A brittle ring magnet rides on the piston of a small air cylinder and trips switches outside. This part keeps it there and takes the blow when the piston reaches its outward stop. Datum: the flat end of the piston's nose.

- Nose: 7.35 mm outside, 4 mm hole, edges broken 0.3 mm.
- Magnet: 11.5 x 7.5 x 3 mm, round the nose, its face 0.15 mm below the datum. It must not be squeezed.
- Rod: a 3.97 mm spigot with a small root radius passes through; its 6 mm shoulder clamps the part onto the nose.
- Stop: an elastic ring, 6.5 to 9 mm across, strikes the front.
- Cylinder bore: 12 mm, not to be touched.
- Axial room: 1.2 mm.
- Push 113 N; blows of about 450 N at both ends of the stroke, the inward one through the rod's shoulder.
- The magnet's field should stay undisturbed.
- 20,000 a year.

A flat washer does all of this, and one stroke of a compound die pierces and blanks it from strip. Aluminium 5052-H32 leaves the field alone; tumbling removes the burrs and chromating protects it.

The outside is 11.2 mm. That covers most of the magnet's face and leaves 0.4 mm to the bore all round when centred. The hole is 4.2 mm, which clears the radius at the spigot's root, so the shoulder sits flat. Shoulder and washer meet on π/4 × (6² − 4.2²) = 14 mm², which gives 8 MPa at 113 N and about 31 MPa in the inward blow.

At 1 mm thick it bridges from the nose to the stop ring, whose middle lies about 0.5 mm outside the nose's flat. The 0.15 mm gap keeps the load off the magnet.

CAD program (CadQuery, mm):

```python
"""Magnet keeper."""

import cadquery as cq

KEEPER_D = 11.2
KEEPER_BORE = 4.2  # clears the radius at the spigot's root
KEEPER_T = 1

result = (
    cq.Workplane("XY")
    .circle(KEEPER_D / 2)
    .circle(KEEPER_BORE / 2)
    .extrude(KEEPER_T)
)
```
